A drone's front landing legs are screwed on from under its booms, and inside each boom something has to take those screws. The boom is an aluminium box, 28.6 mm outside, with a 1.2 mm wall and 2.8 mm inner corner radius. An M6 screw on the leg's axis stands 9 mm into the boom, and two M4 screws, 23 mm ahead and behind, stand 6 mm in.

In a drifting touchdown the foot gets 780 N up and 310 N sideways, which is about 89 N m at the boom. The M6 is tightened to 10 kN. Two power leads of 4 mm and a 2 mm signal lead must run past along the boom, and the part goes in through the boom's open end. An aircraft has two front legs: 100 pieces a year.

The leg's side load tries to push the thin box out of square. A nut or small plate would hold the screws but not the walls, so the block fills the boom's full width: 25.9 mm in a 26.2 mm bore, bonded to floor and sides. It is 60 mm long, which covers all three screws.

It is milled from 6061-T6 square bar. Chamfers of 2 mm on the long edges clear the boom's inner corners when the block lies on a glue line of about 0.1 mm. From above, a channel 18 mm wide and 15 mm deep lets the leads pass; it leaves walls of about 4 mm that still support the boom's sides.

The floor stays 10.6 mm thick, enough for all 9 mm of the M6. At 10 kN the thread sees 10,000 / (π × 6 × 9) = 59 MPa in shear, somewhat more with the gaps between its turns, and well inside what the alloy bears. The two M4 threads keep the leg's plate from turning.

CAD program (CadQuery, mm):

```python
"""Leg block. Tapped for a front leg. Bonded to the boom's floor and sides, it keeps the thin section square under the leg's side load; the leads pass in its channel"""

import cadquery as cq

BOOM_Z = 306
BOOM = 28.575
BOOM_WALL = 1.2
BOOM_LOW = BOOM_Z - BOOM / 2
MOTOR_Z = 303.5
SPIGOT_W = 25.9
SPIGOT_CHAMFER = 2
MOUNT_CHANNEL = 18
LEG_SCREW_Y = 23
LEG_BLOCK_L = 60
LEG_THREADS = [(-LEG_SCREW_Y, 4), (0, 6), (LEG_SCREW_Y, 4)]
MOUNT_FLOOR = MOTOR_Z - BOOM_LOW
LEG_BLOCK_FLOOR = MOUNT_FLOOR - BOOM_WALL

channel = (
    cq.Workplane("XY")
    .workplane(offset=LEG_BLOCK_FLOOR)
    .rect(MOUNT_CHANNEL, LEG_BLOCK_L)
    .extrude(SPIGOT_W)
)
leg_block = (
    cq.Workplane("XY")
    .box(SPIGOT_W, LEG_BLOCK_L, SPIGOT_W, centered=(True, True, False))
    .edges("|Y")
    .chamfer(SPIGOT_CHAMFER)
    .cut(channel)
)
for y, d in LEG_THREADS:
    leg_block = leg_block.cut(
        cq.Workplane("XY").center(0, y).circle(d / 2).extrude(SPIGOT_W)
    )

result = leg_block
```
